- Drives the right-hand side of a 4 kg bait boat at 1 m/s. Turning clockwise, seen from astern, must push the boat ahead; it also runs astern.
- Datum: the face of a collar on the shaft; positions run aft from it.
- The collar is 9.4 mm across. Two dogs on it, 2.4 wide and 2 high, lie on one diameter and turn the propeller.
- The shaft is 4 mm thick and ends at 28 mm. Its M4 thread starts at 19 mm, for a nut 5 mm high.
- A weed cage surrounds the propeller, with a bore of about 49 mm. It ends at 27 mm.
- The motor gives 0.025 N m at 4,750 rpm, and 0.05 N m when jammed. About 4.5 N of thrust is wanted.
- Lake water, weed and grit.
- 3,000 a year.

Thrust in a 49 mm cage calls for the largest disc that still lets weed scraps through. The propeller measures 44 mm over its tips, which leaves 2.5 mm all round. A pitch of 32 mm gives 2.5 m/s at 4,750 rpm before slip, well over the 1 m/s wanted under load.

It has three right-handed blades. Seen along the shaft none overlaps the next: each root keeps within 96° of its 120°. The mould can thus open along the axis, with a parting line that follows the blades round the hub. Blades thin from 2.5 mm just outside the hub to 1.1 mm at the tip, measured along the axis. Glass-filled nylon keeps them stiff at that thickness.

The hub is 22 mm long, so its nut sits wholly on the thread and inside the cage. A slot 2.6 mm wide and 2.5 mm deep takes the dogs, which press on it with only 1.4 N/mm² at 0.05 N m.

The part in build123d (millimetres):

```python
"""Starboard propeller; z runs forward from the aft face of its hub, and the collar's face lies at z = 22."""

import math
from build123d import *

HUB_D = 10
HUB_L = 22
PROP_PITCH = 32
BLADES = 3
BLADE_Z = 12.5
BLADE = [(2.8, -2.8, 3, 3.2), (6, -4.6, 6, 2.5), (10, -7, 8, 2.0), (14, -9.4, 7.8, 1.7), (17.5, -11, 6, 1.5), (20, -9, 3.4, 1.3), (21.5, -4.6, 0, 1.1)]
BLADE_EDGE, BLADE_ROOT, HUB_ENDS, HUB_BORE = 0.9, 48, (9, 9.4), 4.1  # the root lies within so many degrees each way
DRIVE_SLOT = (2.6, 2.5)
ON_BASE = (Align.CENTER, Align.CENTER, Align.MIN)
HANGING = (Align.CENTER, Align.CENTER, Align.MAX)
SIDES = (-1, 1)


def closed(points):
    return Wire([Edge.make_spline(points, periodic=True, parameters=list(range(len(points) + 1)))])


def screw_face(x, y, hand):
    """Height of the blades' pitch surface over the point x, y."""
    return BLADE_Z + hand * PROP_PITCH * math.atan2(y, x) / math.tau


def hub_waist(degrees, hand):
    """Height at which the hub is widest: along each blade's root, and back between the blades."""
    half = 180 / BLADES
    a = (degrees + half) % (2 * half) - half
    turned = a if abs(a) <= BLADE_ROOT else math.copysign(BLADE_ROOT * (half - abs(a)) / (half - BLADE_ROOT), a)
    return BLADE_Z + hand * PROP_PITCH * turned / 360


hand = 1

sections = []
for x, trailing, leading, t in BLADE:
    ys = [hand * (trailing + (leading - trailing) * k / 8) for k in range(9)]
    halves = [(BLADE_EDGE + (t - BLADE_EDGE) * (1 - (k / 4 - 1) ** 2)) / 2 for k in range(9)]
    face, back = ([Vector(x, y, screw_face(x, y, hand) + s * h) for y, h in zip(ys, halves)] for s in SIDES)
    sections.append(Wire([Edge.make_spline(face, parameters=list(range(9))), Edge.make_line(face[-1], back[-1]),
                          Edge.make_spline(back[::-1], parameters=list(range(9))), Edge.make_line(back[0], face[0])]))
angles = range(0, 360, 6)
rings = [[Vector(d / 2, 0, height(a)).rotate(Axis.Z, a + 180 / BLADES) for a in angles]
         for d, height in ((HUB_ENDS[0], lambda a: 0), (HUB_D, lambda a: hub_waist(a + 180 / BLADES, hand)), (HUB_ENDS[1], lambda a: HUB_L))]
with BuildPart() as screw:
    add(Solid.make_loft([closed(ring) for ring in rings], True))
    Cylinder(HUB_BORE / 2, HUB_L, align=ON_BASE, mode=Mode.SUBTRACT)
    with Locations((0, 0, HUB_L)):
        Box(2 * HUB_D, *DRIVE_SLOT, align=HANGING, mode=Mode.SUBTRACT)
    with PolarLocations(0, BLADES):
        add(Solid.make_loft(sections))

result = screw.part
```
